Job: hold one side of a 14 mm wide, 4 g camera in a racing-style quadcopter, and let the pilot set its tilt by hand. One plate stands on each side of the camera, flat against its case.

Datum is the floor's top face at the middle of the tab slot. The floor is 2.5 mm thick; the roof, 1.5 mm thick, is screwed down onto posts 19 mm high. Both have a slot 1.7 by 4.7 mm, one above the other, long side fore and aft. The camera's M2 thread is 0.2 mm ahead of the datum and 11.3 mm up; its screw head is 3.5 mm across. A post's face stands 5.65 mm ahead. The tilt must stay put in flight and in knocks of 100 g, and the plate must not rattle. 2,000 a year, cheap and light.

Rattle and slipping tilt are the two things to prevent. The load is small: 4 g at 100 g is 4 N, shared by two plates, so 1.5 mm phenolic laminate is enough, and it routs cheaply from sheet.

A tab 4.5 mm long at top and bottom drops into the slots with 0.2 mm of play and ends flush outside. The body between the tabs is 19.04 mm high, 0.04 mm more than the posts, so that the roof screws clamp the plate and hold it still in that play. As drawn this is not assured: with ±0.05 mm on the routed plate and as much on the posts, the plate can end 0.06 mm short of them and rattle. Before it is made, the body must grow to 19.15 mm (CHEEK_PINCH = 0.15), which leaves 0.05 to 0.25 mm to clamp. Round reliefs at the tabs' roots let the shoulders seat square.

The tilt is held by friction: one M2 screw through a 2.2 mm hole pulls the plate against the case. Two vent slots, 6 by 1.2 mm, lie above and below the hole, clear of the screw's head. The front edge stops 0.15 mm short of the post.

The part in FreeCAD (millimetres):

```python
"""Camera plate. Drawn flat: x runs aft, y up from the floor's top face (the deck). The brief's datum is at x = -30.1, y = 0."""

import FreeCAD as App
import Part
from FreeCAD import Vector

SCREW_HOLE = 2.2
FOOT_H, FLOOR_T, POST_H, ROOF_T = 1.8, 2.5, 19, 1.5
DECK_Z = FOOT_H + FLOOR_T
CUTTER_R = 0.6
CAMERA_Y = -30.3
CAMERA_Z = 15.6
CHEEK_T, CHEEK_FRONT, CHEEK_REAR, CHEEK_WAIST = 1.5, -35.6, -18.8, -21.3
TAB_Y = -30.1
TAB_L = 4.5
CHEEK_PINCH = 0.04  # the plates stand this much higher than the posts, so that the roof screws clamp them
VENT_Y, VENT_L, VENT_W, VENT_RISE = -29, 6, 1.2, 2.7


def lines(*points):
    """Straight edges through (x, y) points."""
    return Part.makePolygon([Vector(x, y, 0) for x, y in points]).Edges


def arc(*points):
    """An arc through three (x, y) points."""
    return Part.Arc(*[Vector(x, y, 0) for x, y in points]).toShape()


def prism(edges):
    """A plate of the cheek's thickness, from a closed run of edges."""
    return Part.Face(Part.Wire(edges)).extrude(Vector(0, 0, CHEEK_T))


def round_corners(solid, corners):
    """Round the upright edge at each (x, y, radius)."""
    for radius in sorted({r for _, _, r in corners}):
        middles = [Vector(x, y, CHEEK_T / 2) for x, y, r in corners if r == radius]
        edges = [e for e in solid.Edges if any(e.CenterOfMass.distanceToPoint(m) < 1e-4 for m in middles)]
        solid = solid.makeFillet(radius, edges)
    return solid


def slot(x, y):
    """A vent centred on (x, y)."""
    r = VENT_W / 2
    x0, x1 = x - VENT_L / 2 + r, x + VENT_L / 2 - r
    return prism(lines((x0, y - r), (x1, y - r))
                 + [arc((x1, y - r), (x1 + r, y), (x1, y + r))]
                 + lines((x1, y + r), (x0, y + r))
                 + [arc((x0, y + r), (x0 - r, y), (x0, y - r))])


pivot, top = CAMERA_Z - DECK_Z, POST_H + CHEEK_PINCH
tab_front, tab_rear = TAB_Y - TAB_L / 2, TAB_Y + TAB_L / 2
tab_bottom, tab_top = -FLOOR_T, POST_H + ROOF_T
front, rear = tab_front - 2 * CUTTER_R, tab_rear + 2 * CUTTER_R  # reliefs at the tabs' roots

plate = prism(
    [arc((front, 0), (front + CUTTER_R, CUTTER_R), (tab_front, 0))]
    + lines((tab_front, 0), (tab_front, tab_bottom), (tab_rear, tab_bottom), (tab_rear, 0))
    + [arc((tab_rear, 0), (tab_rear + CUTTER_R, CUTTER_R), (rear, 0))]
    + lines((rear, 0), (CHEEK_REAR - 1.5, 0), (CHEEK_WAIST, 4), (CHEEK_WAIST, 14.5),
            (CHEEK_REAR, 17.5), (CHEEK_REAR, top), (rear, top))
    + [arc((rear, top), (tab_rear + CUTTER_R, top - CUTTER_R), (tab_rear, top))]
    + lines((tab_rear, top), (tab_rear, tab_top), (tab_front, tab_top), (tab_front, top))
    + [arc((tab_front, top), (front + CUTTER_R, top - CUTTER_R), (front, top))]
    + lines((front, top), (CHEEK_FRONT, top), (CHEEK_FRONT, 0), (front, 0))
)
plate = round_corners(plate, [(CHEEK_WAIST, 4, 4), (CHEEK_WAIST, 14.5, 3), (CHEEK_REAR, 17.5, 1)]
                      + [(x, y, 0.4) for x in (tab_front, tab_rear) for y in (tab_bottom, tab_top)])

result = plate.cut([
    slot(VENT_Y, pivot + VENT_RISE),
    slot(VENT_Y, pivot - VENT_RISE),
    Part.makeCylinder(SCREW_HOLE / 2, CHEEK_T, Vector(CAMERA_Y, pivot, 0)),
])
Part.show(result)
```
